Low steps and ladder feet pass under a pool cleaner's guide wheel and would lodge against its leaning tubes. A springy guard must bridge the space and let the cleaner glance off.

Measure from the top face of the lower loop, along the tube axis and outward from it.
- Lower loop: slot 11.8 × 4.1 mm, centred 87.55 mm out, running 19 mm down from 0.
- Upper loop: slot 11.8 mm wide at its narrow end and about 4 mm thick, centred 47.3 mm out, running up from 300 to 319 mm.
- Keep clear of a box that reaches 85.5 mm out up to 8.5 mm, and a collar reaching 44.5 mm out just below the upper loop.
- Stand at least 150 mm out at the middle, and 200 mm at most.
- Take pushes of 20 N there and spring back.
- A spare must go in by hand, without tools.
- Chlorinated water and sun; 30,000 a year.

A push at the crown should bend the guard, not break it, so I use HDPE, UV-stabilised against the sun, 3.5 mm thick and moulded in its bow; a flat strip sprung into place would creep under constant stress.

Two nearly straight legs meet in an 82 mm bend that stands 172 mm out. At 20 N the upper leg carries the most, about 16 N, acting some 24 mm off the crown. That makes 0.38 N m on 19 × 3.5² / 6 = 39 mm³, or about 10 MPa, well under HDPE's yield. The strap is widest at the crown, 19 mm, and narrows toward its ends.

Each end is a tongue 11.5 mm wide with a barb on either side, reaching 1.3 mm past the slot's edge. A slit lets the two prongs close as they pass through. It widens from 3.5 to 5.5 mm at the tips, because the tips move further than the barbs. The barbs catch 19.3 mm in, just past the 19 mm loops.

The part in FreeCAD (millimetres):

```python
"""Bumper strap."""

import math

import FreeCAD as App
import Part
from FreeCAD import Vector

BODY_TOP = 135
BOX_REACH = 85.5
HEAD_START = 435
STRAP_T, STRAP_W, STRAP_DRAFT = 3.5, 19, 1.1
LOOP_L = 19
LOOP_PLAY = 0.3
STRAP_LOW, STRAP_HIGH = BOX_REACH + LOOP_PLAY + STRAP_T / 2, 47.3
STRAP_BENDS = [(STRAP_LOW, 150.5, 30), (202, 308, 82), (STRAP_HIGH, 425, 12)]  # distance out, distance along the tube axis (the lower loop's top face is at 135), radius
TONGUE_W, TONGUE_NOSE, TONGUE_PLAY, TONGUE_BARB, FORK_W = 11.5, 7, 0.15, 1.3, 3.5
FORK_MOUTH = 5.5  # the slit widens toward the tips, which close further than the barbs


def tan(angle):
    return math.tan(math.radians(angle))


def strap_path(offset):
    """The strap's middle line from shoulder to shoulder, moved outward by offset: x is the distance out from the tube axis, z the height over the lower loop's top face."""
    corners = [(STRAP_LOW, BODY_TOP), *[bend[:2] for bend in STRAP_BENDS], (STRAP_HIGH, HEAD_START)]
    corners = [Vector(reach, 0, station - BODY_TOP) for reach, station in corners]
    edges = []
    last = corners[0] + Vector(offset, 0, 0)
    for before, corner, after, bend in zip(corners, corners[1:], corners[2:], STRAP_BENDS):
        radius = bend[2]
        way_in = (corner - before).normalize()
        way_out = (after - corner).normalize()
        half_turn = way_in.getAngle(way_out) / 2
        setback = radius * math.tan(half_turn)
        centre = corner + (way_out - way_in).normalize() * (radius / math.cos(half_turn))
        start = corner - way_in * setback + Vector(0, 1, 0).cross(way_in) * offset
        end = corner + way_out * setback + Vector(0, 1, 0).cross(way_out) * offset
        middle = centre + (corner - centre).normalize() * (start - centre).Length
        edges.append(Part.LineSegment(last, start).toShape())
        edges.append(Part.Arc(start, middle, end).toShape())
        last = end
    edges.append(Part.LineSegment(last, corners[-1] + Vector(offset, 0, 0)).toShape())
    return edges


def inset(points, distance):
    """Move the sides of a counterclockwise outline inward."""
    points = [Vector(x, y, 0) for x, y in points]
    moved = []
    for before, here, after in zip(points[-1:] + points[:-1], points, points[1:] + points[:1]):
        n1 = Vector(0, 0, 1).cross((here - before).normalize())
        n2 = Vector(0, 0, 1).cross((after - here).normalize())
        corner = here + (n1 + n2) * (distance / (1 + n1.dot(n2)))
        moved.append((corner.x, corner.y))
    return moved


def make_bumper_strap():
    length = HEAD_START - BODY_TOP
    low_end = Part.LineSegment(Vector(STRAP_LOW - STRAP_T / 2, 0, 0), Vector(STRAP_LOW + STRAP_T / 2, 0, 0)).toShape()
    high_end = Part.LineSegment(Vector(STRAP_HIGH + STRAP_T / 2, 0, length), Vector(STRAP_HIGH - STRAP_T / 2, 0, length)).toShape()
    profile = Part.Face(Part.Wire([*strap_path(STRAP_T / 2), high_end, *strap_path(-STRAP_T / 2)[::-1], low_end]))
    strap = profile.translated(Vector(0, -STRAP_W, 0)).extrude(Vector(0, 2 * STRAP_W, 0))

    # Widest at the crown of the bow
    crown = profile.BoundBox.XMax
    plan = [(0, crown * tan(STRAP_DRAFT) - STRAP_W / 2), (crown + 1, -STRAP_W / 2), (crown + 1, STRAP_W / 2), (0, STRAP_W / 2 - crown * tan(STRAP_DRAFT))]
    outline = Part.makePolygon([Vector(x, y, 0) for x, y in plan + plan[:1]])
    strap = strap.common(Part.Face(outline).extrude(Vector(0, 0, length)))

    # A forked, barbed tongue at each end
    half, catch, barb = TONGUE_W / 2, LOOP_L + LOOP_PLAY, TONGUE_W / 2 + TONGUE_PLAY + TONGUE_BARB
    prong = [(half, -1), (half, catch), (barb, catch), (barb, catch + 1), (half - 1.5, catch + TONGUE_NOSE),
             (FORK_MOUTH / 2, catch + TONGUE_NOSE), (FORK_W / 2, 4), (FORK_W / 4, 3)]
    fork = prong + [(-x, y) for x, y in prong[::-1]]
    tongues = []
    for reach, z, way in ((STRAP_LOW, 0, -1), (STRAP_HIGH, length, 1)):
        wires = []
        for points, out in ((fork, reach + STRAP_T / 2), (inset(fork, STRAP_T * tan(STRAP_DRAFT)), reach - STRAP_T / 2)):
            wires.append(Part.makePolygon([Vector(out, -way * x, z + way * y) for x, y in points + points[:1]]))
        tongues.append(Part.makeLoft(wires, True, True))
    return strap.fuse(tongues).removeSplitter()


result = make_bumper_strap()
Part.show(result)
```
